In a laboratory pump, this bracket holds a valve's geared motor in line behind the front plate; 600 are needed a year. Measured from the valve axis and the plate's rear face, the gearbox (20 mm pilot, four M3 at 45° on a 26 mm circle) seats 26 mm back, a 30 mm disc turns 17 mm back, and its fork sensor mounts 22 mm back with M2.5 screws 18 mm to the right, 6.5 mm above and below the axis; the plate has M4 threads at x ±13 and 3 mm dowel holes at x 0, both 23 mm below and 31.5 mm above the axis. The motor is 35 mm square, weighs 270 g with its gearbox and gives 0.6 N m at most; side covers 62 mm apart take M2.5 screws 31.5 mm up and 2.5 mm back, the top cover lies 36.5 mm up with screws at x ±20, 4 mm back, and a shaft ends 32 mm below the axis.

The gearbox must be square to the valve and on its axis, so plate face, dowel holes and pilot seat belong in one solid piece. It is milled from 6061 and anodised.

Seen from the side it is a C: two legs 10 mm high reach the plate, and a 4 mm wall joins them at the back. The sides stay open, so the disc can turn and the sensor can slide in from the right. The 20.05 mm seat centres the gearbox.

The M4 heads sit in 7.5 mm counterbores, 10 mm from the plate. The lower bores clear the 35 mm motor by about 1.6 mm, so a key reaches the screws with the motor fitted. At 0.6 N m each screw carries only a few newtons sideways.

Below the top leg the bridge is 42 mm wide. Only that leg widens, into 8 mm deep ears that reach the side covers and take their screws.

CAD program (CadQuery, mm):

```python
"""Valve bridge.

x runs to the right, y back and z up. The valve axis is at x = 0, z = 216; the plate's rear face is at y = 15.
"""

import math
import cadquery as cq

WIDTH, HEIGHT = 65, 254
SHEET = 1.5
HALF = WIDTH / 2
FRAME_HALF = HALF - SHEET - 0.05  # the blocks that the side covers lie on
FRAME_TOP = HEIGHT - SHEET
COVER_SCREW_Y, COVER_SCREW_Z = 17.5, 247.5
TOP_SCREWS = [(-20, 19), (20, 19)]
PLATE_T = 15
WALL_Y = 25
SENSOR_HOLES = (-6.5, 6.5)
SENSOR_OFFSET = 18
VALVE_Z = 216
BRIDGE_HALF, BRIDGE_Z, BRIDGE_LEG, BRIDGE_WALL, BRIDGE_EAR_Y = 21, 188, 10, (37, 41), 23
BRIDGE_LEG_Z = (BRIDGE_Z + BRIDGE_LEG / 2, FRAME_TOP - BRIDGE_LEG / 2)
BRIDGE_SCREWS = [(x, z) for z in BRIDGE_LEG_Z for x in (-13, 13)]
BRIDGE_PINS = [(0, z) for z in BRIDGE_LEG_Z]
GEARBOX_PILOT = 20
GEARBOX_SEAT, BRIDGE_COUNTERBORE = GEARBOX_PILOT + 0.05, 7.5
GEARBOX_SCREW_R = 13
PITCH = {2: 0.4, 2.5: 0.45, 3: 0.5, 4: 0.7, 6: 1}
CORE = {2: 1.6, 2.5: 2.05, 3: 2.5, 4: 3.3}
CLEAR = {2: 2.2, 2.5: 2.9, 3: 3.4, 4: 4.5}
LEAD_IN = 0.3
PIN_PRESS = 2.97
PIN_DEPTH = 5.5
COVER_THREAD = 5.5


def point_length(d):
    """Of a 118 degree drill."""
    return d / 2 / math.tan(math.radians(59))


def drilled_depth(size, thread):
    return thread + 2 * PITCH[size]


def bore(*steps, lead_in=LEAD_IN, pointed=False):
    """A hole down from its mouth: steps of (diameter, depth), a lead-in, and a drill's point or a flat end."""
    profile, top = [(0, 0), (steps[0][0] / 2 + lead_in, 0)], lead_in
    for d, depth in steps:
        profile += [(d / 2, -top), (d / 2, -depth)]
        top = depth
    profile.append((0, -top - pointed * point_length(d)))
    return cq.Workplane("XZ").polyline(profile).close().revolve(360, (0, 0, 0), (0, 1, 0)).val()


def tapped_hole(size, depth, through=False):
    if through:
        return bore((size, depth), lead_in=0.2)
    return bore((size, depth), (CORE[size], drilled_depth(size, depth)), lead_in=0.2, pointed=True)


def reamed_hole(d, depth):
    return bore((d, depth), (round(d - 0.2, 1), depth + 0.7), pointed=True)


def cut_holes(body, plane, points, hole):
    """Cut the same hole at each point of a workplane."""
    return body.copyWorkplane(plane).pushPoints(points).cutEach(lambda loc: hole.moved(loc), True)


bridge = (
    cq.Workplane(origin=(0, PLATE_T, BRIDGE_Z))
    .box(2 * BRIDGE_HALF, BRIDGE_WALL[1] - PLATE_T, FRAME_TOP - BRIDGE_Z, centered=(True, False, False))
    .edges("|Y and <Z")
    .fillet(1)
)
# The top leg's ears take the cover screws
ears = (
    cq.Workplane(origin=(0, PLATE_T, FRAME_TOP - BRIDGE_LEG))
    .box(2 * FRAME_HALF, BRIDGE_EAR_Y - PLATE_T, BRIDGE_LEG, centered=(True, False, False))
    .edges("|Y and <Z")
    .fillet(1)
)
window = cq.Workplane(origin=(0, PLATE_T, BRIDGE_Z + BRIDGE_LEG)).box(
    WIDTH, BRIDGE_WALL[0] - PLATE_T, FRAME_TOP - BRIDGE_Z - 2 * BRIDGE_LEG, centered=(True, False, False)
)
bridge = bridge.union(ears).cut(window)

# Gearbox seat, its screws and the sensor's threads; this plane's points are (z, x)
valve = cq.Workplane("ZX", origin=(0, BRIDGE_WALL[1], VALVE_Z))
bridge = cut_holes(bridge, valve, [(0, 0)], bore((GEARBOX_SEAT, 5)))
bridge = bridge.copyWorkplane(valve).polarArray(GEARBOX_SCREW_R, 45, 360, 4).hole(CLEAR[3])
bridge = cut_holes(
    bridge,
    valve,
    [(z, SENSOR_OFFSET) for z in SENSOR_HOLES],
    tapped_hole(2.5, BRIDGE_WALL[1] - BRIDGE_WALL[0], through=True),
)

# Clearance holes for M4 and seats for dowels, in the face that lies on the front plate
bridge = (
    bridge.copyWorkplane(cq.Workplane("ZX", origin=(0, BRIDGE_WALL[1], 0)))
    .pushPoints([(z, x) for x, z in BRIDGE_SCREWS])
    .cboreHole(CLEAR[4], BRIDGE_COUNTERBORE, BRIDGE_WALL[1] - WALL_Y)
)
bridge = cut_holes(
    bridge, cq.Workplane("XZ", origin=(0, PLATE_T, 0)), BRIDGE_PINS, reamed_hole(PIN_PRESS, PIN_DEPTH)
)

# Cover screws in the top and both sides
cover_thread = tapped_hole(2.5, COVER_THREAD)
bridge = cut_holes(bridge, cq.Workplane("XY", origin=(0, 0, FRAME_TOP)), TOP_SCREWS, cover_thread)
bridge = cut_holes(
    bridge, cq.Workplane("ZY", origin=(-FRAME_HALF, 0, 0)), [(COVER_SCREW_Z, COVER_SCREW_Y)], cover_thread
)
bridge = cut_holes(
    bridge, cq.Workplane("YZ", origin=(FRAME_HALF, 0, 0)), [(COVER_SCREW_Y, COVER_SCREW_Z)], cover_thread
)

result = bridge
```
